Housing of a floor robot's wheel drive, which is also its suspension arm. Datum: motor axis and mounting face; u along the arm, v up, z away from the motor.

- Motor: can 24.4, boss 6.4, M3 screws at v ±8.5.
- Gears: 2 mm pins at u 11.5, 23, 34.5; undersides at z 2.7, 5.7, 8.7; tip radius 8.9.
- Wheel: 4 mm axle at u 46, bushes 8 across, 4 long. Tyre's middle at z −16 carries 8 N; hub boss starts at z −12.3.
- Lid at z 17: 2.9 screws, inner pivot.
- It swings 15° about the motor axis in a 27.9 bearing, a hole through a wall at z −2.2 to −0.5.
- Spring: bore 7.8, 5 N, at u 33, z 14, v 12.5.
- Switch lever, z 5 to 8: hinge u −7, v 13; tip u −18, v 11. Trip it by 12°.
- Room: u −24 to 59.

One piece serves both sides, turned over about u. 120,000 yearly.

Everything lies along one line, so the case is a long cup, open toward the lid and moulded in ABS. It is 17 deep and 25 wide, or 28 round the motor, with a 2 floor and 1.6 walls. All features draw along z.

The floor is the motor's seat. A collar 27.6 outside and 24.9 inside surrounds the can and is the outer pivot, so the arm swings about the motor. Three posts hold the gear pins in 1.97 bores, each ending 0.2 below its gear.

A tube runs out to z −12, into the wheel. It puts the outer bush's middle only 6 from the tyre's middle, and the inner bush is 14.4 further in. The outer bush then carries 8 × 20.4/14.4 = 11.3 N.

Turning the piece over swaps top and bottom, so the spring's locating tab and the tail leg that lifts the switch lever are both there twice. The legs reach u −21.5. Three bosses with 2.3 pilots take the lid's screws.

The model, in build123d:

```python
"""Wheel case."""

import math
from build123d import *

WALL = 2.0
DRAFT = 1.0
RIB_DRAFT = 0.6
BOSS_D = 6.0
PILOT_D = 2.3
SMALL_BOSS_D = 4.6
SMALL_PILOT_D = 1.75
MODULE = 0.5
PINION_T = 12
WHEEL_T = 34
MESH = MODULE * (PINION_T + WHEEL_T) / 2
GEAR_PIN_SEAT = 1.97
LEVEL = 3
FIRST_LEVEL = 2.7
CASE_WALL, CASE_MOTOR_R = 1.6, 14
CAN_D = 24.4
CAN_SCREW = 8.5
CAN_370 = dict(length=31, boss=(6.4, 1.5), thread=3, shaft=10)
ARM, ARM_HALF, ARM_NOSE, ARM_DEPTH = 4 * MESH, 12.5, 57.6, 17
ARM_SCREWS = [(-10.4, 0), (ARM + 8.1, 8.9), (ARM + 8.1, -8.9)]
BUSH_D = 8
BUSH_L = 4
BUSH_LEVELS = (-12, 2.4)
COLLAR_D = 27.6
COLLAR_L = 4.5
SPRING_U = 33
SPRING_W = 14
TAIL_L, TAIL_HALF = 21.5, 7.75  # the gear case's tail rises as the wheel drops, and trips the switch 3 degrees before the stop


def lean(height, draft=DRAFT):
    """How far a drafted wall moves over that height."""
    return height * math.tan(math.radians(draft))


def drafted(sketch, z0, z1, draft=DRAFT):
    """Each face of the sketch as a prism that has its size at z0 and narrows toward z1."""
    solids = [Solid.extrude(face, (0, 0, abs(z1 - z0))) for face in sketch.faces()]
    if draft:
        solids = [solid.draft([f for f in solid.faces() if abs(f.normal_at().Z) < 0.5], Plane.XY, draft) for solid in solids]
    return [Pos(0, 0, z0) * (solid if z1 > z0 else solid.mirror(Plane.XY)) for solid in solids]


def prism(sketch, z0, z1, draft=DRAFT, mode=Mode.ADD):
    add(drafted(sketch, z0, z1, draft), mode=mode)


def pocket(sketch, z0, z1, draft=DRAFT):
    prism(sketch, z0, z1, draft, Mode.SUBTRACT)


def boxes(*spans, r=0, grow=0):
    """A sketch of rectangles (x0, x1, y0, y1) with round corners, grown all round."""
    with BuildSketch() as sketch:
        for x0, x1, y0, y1 in spans:
            with Locations(((x0 + x1) / 2, (y0 + y1) / 2)):
                size = abs(x1 - x0) + 2 * grow, abs(y1 - y0) + 2 * grow
                RectangleRounded(*size, r + grow) if r else Rectangle(*size)
    return sketch.sketch


def discs(d, *places):
    with BuildSketch() as sketch:
        with Locations(*(places or [(0, 0)])):
            Circle(d / 2)
    return sketch.sketch


def cones(places, d, z0, z1, draft=RIB_DRAFT):
    """Round posts, d across at z0 and narrowing toward z1."""
    high, way = abs(z1 - z0), (0, 0, 1 if z1 > z0 else -1)
    planes = [Plane((x, y, z0), x_dir=(1, 0, 0), z_dir=way) for x, y in places]
    return [Solid.make_cone(d / 2, d / 2 - lean(high, draft), high, p) if draft else Solid.make_cylinder(d / 2, high, p) for p in planes]


def posts(places, d, z0, z1, draft=RIB_DRAFT):
    add(cones(places, d, z0, z1, draft))


def holes(places, d, z0, z1, draft=0):
    add(cones(places, d, z0, z1, draft), mode=Mode.SUBTRACT)


def lead_in(places, d, z, way, size=0.3):
    """Chamfers the mouths, at z, of holes that run up (1) or down (-1)."""
    holes(places, d + 2 * size, z, z + way * (size + 0.1), 45)


def bores(places, d, z0, z1, draft=0):
    """Holes with a lead-in at their mouths, z0."""
    holes(places, d, z0, z1, draft)
    lead_in(places, d, z0, 1 if z1 > z0 else -1)


def pilots(places, d, z0, z1):
    """Cored holes for tapping screws, d across where the thread grips."""
    bores(places, d + 0.06, z0, z1, RIB_DRAFT)


def seats(places, d, z0, z1):
    """For a pressed bush or pin: a long lead-in, then 3 without draft."""
    holes(places, d, z0, z1)
    holes(places, d + 0.4, z0, z1 + (2.9 if z0 > z1 else -2.9), math.degrees(math.atan(0.2 / (abs(z1 - z0) - 2.9))))


def merged(*sketches, less=()):
    with BuildSketch() as sketch:
        for one in sketches:
            add(one)
        for one in less:
            add(one, mode=Mode.SUBTRACT)
    return sketch.sketch


def block(span, z0, z1, draft=0.0, r=0, grow=0):
    return drafted(boxes(span, r=r, grow=grow), z0, z1, draft)[0]


def level(k):
    return FIRST_LEVEL + k * LEVEL


def motor_seat(can):
    """Holes for a motor's boss and its two screws, in a floor that lies on z = 0."""
    holes([(0, 0)], can["boss"][0] + 0.15, 0, WALL)
    holes([(0, CAN_SCREW), (0, -CAN_SCREW)], can["thread"] + 0.3, 0, WALL)


def gear_case(plan, depth, screws, pins, boss_d=SMALL_BOSS_D, pilot_d=SMALL_PILOT_D):
    """A cup with the motor's seat, bosses for the lid's screws, and a post for each (u, height) of the gears' pins."""
    prism(plan(0), depth, 0, RIB_DRAFT)
    pocket(plan(-CASE_WALL), depth, WALL, RIB_DRAFT)
    add([boss & drafted(plan(-0.5), depth, 0, RIB_DRAFT)[0] for boss in cones(screws, boss_d, 1, depth) + [block((-20, screws[0][0], -boss_d / 2, boss_d / 2), 1, depth, RIB_DRAFT)]])
    pilots(screws, pilot_d, depth, WALL + 1)
    motor_seat(CAN_370)
    for u, top in pins:
        posts([(u, 0)], 4.3, 1, top - 0.2)
        bores([(u, 0)], GEAR_PIN_SEAT, top - 0.2, 1)


def arm_plan(grow=0.0):
    return merged(discs(2 * (CASE_MOTOR_R + grow)), boxes((0, ARM_NOSE, -ARM_HALF, ARM_HALF), r=3.5, grow=grow))


axle, (outer, inner) = [(ARM, 0)], BUSH_LEVELS
with BuildPart() as case:
    gear_case(arm_plan, ARM_DEPTH, ARM_SCREWS, [((k + 1) * MESH, level(k)) for k in range(3)], BOSS_D - 0.3, PILOT_D)
    prism(merged(discs(COLLAR_D), less=[discs(CAN_D + 0.5)]), 0, -COLLAR_L)  # collar: the outer pivot
    posts(axle, BUSH_D + 3.6, 0, outer)
    posts(axle, BUSH_D + 3.4, 1, inner + BUSH_L)
    holes(axle, 5.6, outer, inner, RIB_DRAFT)
    seats(axle, BUSH_D - 0.08, outer, outer + BUSH_L)  # sintered bushes 4 x 8 x 4
    seats(axle, BUSH_D - 0.08, inner + BUSH_L, inner)
    tabs = [(SPRING_U - 1.4, SPRING_U + 1.4, side * (ARM_HALF - 1), side * (ARM_HALF + 2.5)) for side in (1, -1)]
    prism(boxes(*tabs), ARM_DEPTH, 2 * SPRING_W - ARM_DEPTH)  # the upper one locates the spring
    prism(boxes(*((-TAIL_L, -11.2, side * (TAIL_HALF - 1.8), side * TAIL_HALF) for side in (1, -1))), ARM_DEPTH, 3, RIB_DRAFT)  # the upper one works the drop switch

result = case.part
```
